Staff start, reset and stop a mobile robot at a panel on its sloping cabinet top, and hear its warnings there.

Positions are in mm from the centre of the opening that the panel covers; x runs across.

- The opening is 460 × 140. The face round it is flat for 530 × 208, less its two lower corners, which are rounded off at a radius of about 50.
- M4 threads lie at x = 0 and ±228, y = ±82.
- The panel carries three lit push buttons and one emergency stop, all for 22 mm holes. Heads are 29 and 40 across. Leave at least 40 between the stop's head and its neighbour.
- A label of 26 × 19 goes below each push button.
- A loudspeaker, 86 across, sits behind on two M3 studs 112 apart.
- A hard slap on the stop button is 100 N. The panel must not visibly give.
- 100 panels a year.

The slap on the stop button sets the thickness. If a 100 mm wide strip carries 100 N across the 140 mm opening, 3 mm steel bends 0.12 mm. At 1.5 mm it would bend eight times as much, about 1 mm. The panel is therefore a flat 3 mm blank, laser cut and powder coated.

At 490 × 188 mm it overlaps the opening by 15 and 24 mm, enough to take the six screws.

The four 22.4 mm holes stand in one row, 80 mm apart, with the stop button at the end. That leaves 45 mm between its head and the next button. The loudspeaker sits at the right, behind 4.5 mm holes at 11 mm spacing, about 15% open. Its two studs are set at 45°, and only their small holes pass through the panel.

The loudspeaker's 43 mm radius limits the grille. Its 55 holes reach out to 42 mm from the loudspeaker's middle and lie wholly over it. A wider grille of 69 holes would have its outer 14 centred at 44 and 48 mm, where a spill or a small screw could drop through them into the cabinet.

The part in CadQuery (millimetres):

```python
"""Operator panel."""

import math
import cadquery as cq


def sin(degrees):
    return math.sin(math.radians(degrees))


def cos(degrees):
    return math.cos(math.radians(degrees))


def grid(xs, ys):
    return [(x, y) for y in ys for x in xs]


def both(v):
    return (-v, v)


CLEAR = {3: 3.4, 4: 4.5, 5: 5.5, 6: 6.6, 8: 9}
PANEL = (490, 188)
PANEL_T = 3
PANEL_SCREWS = grid((-228, 0, 228), both(82))
SWITCH_HOLE, SWITCH_Y, BUTTON_XS, STOP_X, GRILLE_X = 22.4, -12, (-170, -90, -10), 70, 170
GRILLE_R, GRILLE_PITCH, GRILLE_HOLE, SPEAKER_STUDS = 40, 11, 4.5, both(56)  # every hole of the grille lies over the loudspeaker, whose radius is 43

GRILLE = [(GRILLE_X + GRILLE_PITCH * (i + j / 2), SWITCH_Y + GRILLE_PITCH * j * sin(60)) for j in range(-4, 5) for i in range(-7, 8)
          if math.hypot(i + j / 2, j * sin(60)) * GRILLE_PITCH < GRILLE_R + 3]


def make_panel():
    return (
        cq.Workplane("XY")
        .box(*PANEL, PANEL_T, centered=(True, True, False))
        .edges("|Z").fillet(12)
        .faces(">Z").workplane(origin=(0, 0, PANEL_T))
        .pushPoints(GRILLE).hole(GRILLE_HOLE)
        .pushPoints(PANEL_SCREWS).hole(CLEAR[4])
        .pushPoints(grid((*BUTTON_XS, STOP_X), (SWITCH_Y,))).hole(SWITCH_HOLE)
        .pushPoints(SPEAKER_AT).hole(3)
    )


SPEAKER_AT = [(GRILLE_X + d * cos(45), SWITCH_Y + d * sin(45)) for d in SPEAKER_STUDS]

result = make_panel()
```
